This piece carries the user's push from the grip to the forged lever of a bolt cutter. Its datum is the end nearest the lever, with x along the lever's spigot.

The spigot is 14.5 mm round and 45 mm long, with a 1.5 mm fillet at its root and a dimple 1.6 mm deep in each face at x = 17.5 mm. The joint may not turn or pull off. The soft grip has a bore of 16.2 to 16.8 mm, 110 mm deep, and must stretch to hold. Its axis leaves the spigot's axis at x = 135.5 mm and turns 5.7° toward the other handle.

A hand pushes sideways with 400 N, 235 mm from the datum, and nothing may bend for good. The whole tool has a weight limit, so keep it light. It is used outdoors. We need 60,000 a year, for left and right.

A tube gives the most bending strength for its weight. I take stock S355 tube, 20.6 × 2.6 mm, which slips over the spigot with 0.9 mm to spare and is then swaged down onto it all round.

Swaging also tapers it to 17.2 mm between 42 and 110 mm from the mouth, so the grip stretches over it by up to 1 mm. The section stays the same, so the wall thickens to 3.4 mm as the tube narrows. Just past the spigot, 400 N × 190 mm = 76 Nm gives about 140 MPa, against a yield of 355.

One gentle bend of 5.7°, at 65 mm radius, lines up the grip, and the tube runs 102 mm beyond it. A stake pressed into the spigot's dimple stops turning and pulling off, while the bending goes through the swaged fit. It is staked on one face only. Turned over, the same tube serves the other side. It is painted after staking, on its lever.

The part in FreeCAD (millimetres):

```python
"""Handle tube. As fitted: tapered by swaging, with its mouth closed all round on the tang and staked on one face."""

from math import cos, radians, sin, sqrt, tan
import FreeCAD as App
import Part
from FreeCAD import Vector

STOCK_D, STOCK_WALL = 20.637, 2.6  # 13/16 inch tube
STOCK_SECTION = STOCK_D**2 - (STOCK_D - 2 * STOCK_WALL) ** 2  # swaging keeps it, so the wall thickens as the tube narrows
TUBE_D, TAPER_FROM, TAPER_TO, TAPER_BLEND = 17.2, 42, 110, 200
BEND_AT, BEND_ANGLE, BEND_R = 135.5, 5.7, 65
TUBE_END = 102  # beyond the bend
DENT_AT, DENT_L, DENT_W = 17.5, 6.5, 4.5
DENT_STEPS = [(1.6, 30), (0.9, 76)]  # depth and draft of the stake's flat, and of the dish round it
TANG_D = 14.5
TANG_L = 45
MOUTH_D = sqrt(TANG_D**2 + STOCK_SECTION)  # the tube closed on the tang, a little slimmer than its stock

X_AXIS = Vector(1, 0, 0)


def rounded(points, radius):
    """Edges through the points, with an arc at each corner between the ends."""
    edges = []
    last = points[0]
    for before, corner, after in zip(points, points[1:], points[2:]):
        back = (before - corner).normalize()
        ahead = (after - corner).normalize()
        half_turn = (corner - before).getAngle(ahead) / 2
        setback = radius * tan(half_turn)
        inward = (back + ahead).normalize()
        arc_start = corner + back * setback
        arc_middle = corner + inward * (radius / cos(half_turn) - radius)
        arc_end = corner + ahead * setback
        edges.append(Part.makeLine(last, arc_start))
        edges.append(Part.Arc(arc_start, arc_middle, arc_end).toShape())
        last = arc_end
    edges.append(Part.makeLine(last, points[-1]))
    return edges


def dent_outline(z, grow):
    x, y = DENT_L / 2 + grow, DENT_W / 2 + grow
    corners = [(0, -y), (x, -y), (x, y), (-x, y), (-x, -y), (0, -y)]
    return Part.Wire(rounded([Vector(DENT_AT + px, py, z) for px, py in corners], 1.2 + grow))


def dent(crown):
    """The stake, sunk into a face at that height."""
    flat, dish = [
        Part.makeLoft(
            [
                dent_outline(crown - depth, 0),
                dent_outline(crown + 0.2, (depth + 0.2) * tan(radians(slope))),
            ],
            True,
            True,
        )
        for depth, slope in DENT_STEPS
    ]
    return flat.fuse(dish).removeSplitter()


def swaged_bore(outside):
    return sqrt(outside**2 - STOCK_SECTION)


def bent_tube(start, outside):
    """The tube from start, through the bend, to its end."""
    angle = radians(BEND_ANGLE)
    path = Part.Wire(
        rounded(
            [
                Vector(start, 0, 0),
                Vector(BEND_AT, 0, 0),
                Vector(BEND_AT + TUBE_END * cos(angle), -TUBE_END * sin(angle), 0),
            ],
            BEND_R,
        )
    )
    rod, bore = [
        path.makePipeShell([Part.Wire(Part.makeCircle(d / 2, Vector(start, 0, 0), X_AXIS))], True, False)
        for d in (outside, swaged_bore(outside))
    ]
    return rod.cut(bore)


end = TAPER_TO + 10
sides = [(MOUTH_D / 2, TUBE_D / 2), (TANG_D / 2, swaged_bore(TUBE_D) / 2)]
outside, inside = [
    [Vector(0, wide, 0), Vector(TAPER_FROM, wide, 0), Vector(TAPER_TO, slim, 0), Vector(end, slim, 0)]
    for wide, slim in sides
]
profile = Part.Wire(
    rounded(inside, TAPER_BLEND)
    + [Part.makeLine(inside[-1], outside[-1])]
    + rounded(outside[::-1], TAPER_BLEND)
    + [Part.makeLine(outside[0], inside[0])]
)
bulge = Part.makeCylinder(TANG_D / 2 + 0.5, TANG_L, Vector(0, 0, 0), X_AXIS).common(dent(TANG_D / 2))
tube = (
    Part.Face(profile)
    .revolve(Vector(0, 0, 0), X_AXIS, 360)
    .fuse(bent_tube(end, TUBE_D))
    .fuse(bulge)
    .cut(dent(MOUTH_D / 2))
    .removeSplitter()
)

result = tube
Part.show(result)
```
